We need a holder that stands an emitter needle on a circuit board and connects the two. Ten go into each bar, so 30,000 a year.

Take the board's top face as datum. The board is 1.6 mm thick and has a 1.3 mm hole for each holder, soldered from below. The needle is ground tungsten, 1.5 mm across and 13.5 mm long, and its point must stand 17.5 mm above the datum. A ceramic collar with a 1.6 mm bore slips over the needle and rests on the holder 8 mm above the datum.

A cable core passes beside some holders, with its near side 1.9 mm from the needle's axis. The current is below 0.1 mA at 7 kV. The holder ends up cast in resin, and the needle is brushed clean every week, so it must not loosen.

Tungsten does not take solder, so the needle is crimped and only the holder is soldered. Copper suits both: it closes under a crimp and, once tinned, wets well. The part is round and small, so it is turned from bar.

The body is 3 mm across, which leaves 0.4 mm to the cable core. It is 8 mm tall, and its top carries the collar.

The socket is 1.55 mm wide and 4 mm deep. The needle's foot therefore stands 4 mm above the board, and 4 + 13.5 puts the point at 17.5 mm. A 90 degree lead-in widens the mouth by 0.3 mm all round, and the 0.7 mm wall is left to be crimped.

Below, a 1.1 mm pin goes through the board and shows 0.6 mm for the solder joint. The step from pin to body sits on the board and sets the height without a fixture.

CAD program (OpenSCAD, mm):

```openscad
// Sleeve.

$fn = 96;

sleeve_d = 3;
sleeve_height = 8;
pin_d = 1.1;
pin_length = 2.2;
socket_d = 1.55;
socket_depth = 4;
socket_lead = 0.3;
eps = 0.01;

module socket() {
    translate([0, 0, sleeve_height - socket_depth])
        cylinder(d = socket_d, h = socket_depth + eps);
    translate([0, 0, sleeve_height - socket_lead])
        cylinder(r1 = socket_d / 2, r2 = socket_d / 2 + socket_lead + eps,
                 h = socket_lead + eps);
}

module sleeve() {
    difference() {
        union() {
            cylinder(d = sleeve_d, h = sleeve_height);
            translate([0, 0, -pin_length])
                cylinder(d = pin_d, h = pin_length + eps);
        }
        socket();
    }
}

sleeve();
```
